- The thin rear edge of a tail control surface.
- It is glued behind a plank 6 mm thick and 518 mm long. The plank's rear face is 60 mm behind the hinge line.
- The surface's upper side must stay flat from the hinge to the rear.
- The whole surface should end 75 to 82 mm behind the hinge line.
- It swings 25° each way, driven by a small servo. Weight this far behind the hinge invites flutter, so every gram counts.
- It is handled when the tail is packed, and sometimes meets the grass.
- An aircraft has a left and a right one, and one pattern for both is wanted: 200 a year.

Weight behind the hinge is the main concern, which points to a light wood. Cedar at about 0.37 g/cm³ brings this strip to 13 g. It is sawn from bevelled strip, cut to 518 mm and painted.

It starts 6 mm thick, to meet the plank's full rear face for glue, and thins to 1.5 mm over 18 mm. The surface then ends 78 mm behind the hinge. A sharper edge would split when handled or knocked on the ground.

All the taper is on the underside, so the upper side stays flat as asked. The section is the same along the whole length and has no holes, so the same strip fits a left or a right surface as it is.

CAD program (CadQuery, mm):

```python
"""Trailing edge."""

import cadquery as cq

TAIL_REAR = 1270
TAIL_HINGE_X = 1192
TAIL_EDGE = 18
RUDDER_SPAN = 518
RUDDER = 6
EDGE = 1.5
RUDDER_CHORD = TAIL_REAR - TAIL_HINGE_X
EDGE_SECTION = [(RUDDER_CHORD, 0), (RUDDER_CHORD - TAIL_EDGE, 0), (RUDDER_CHORD - TAIL_EDGE, -RUDDER), (RUDDER_CHORD, -EDGE)]


def make_trailing_edge():
    return cq.Workplane("XZ").polyline(EDGE_SECTION).close().extrude(RUDDER_SPAN / 2, both=True)


result = make_trailing_edge()
```
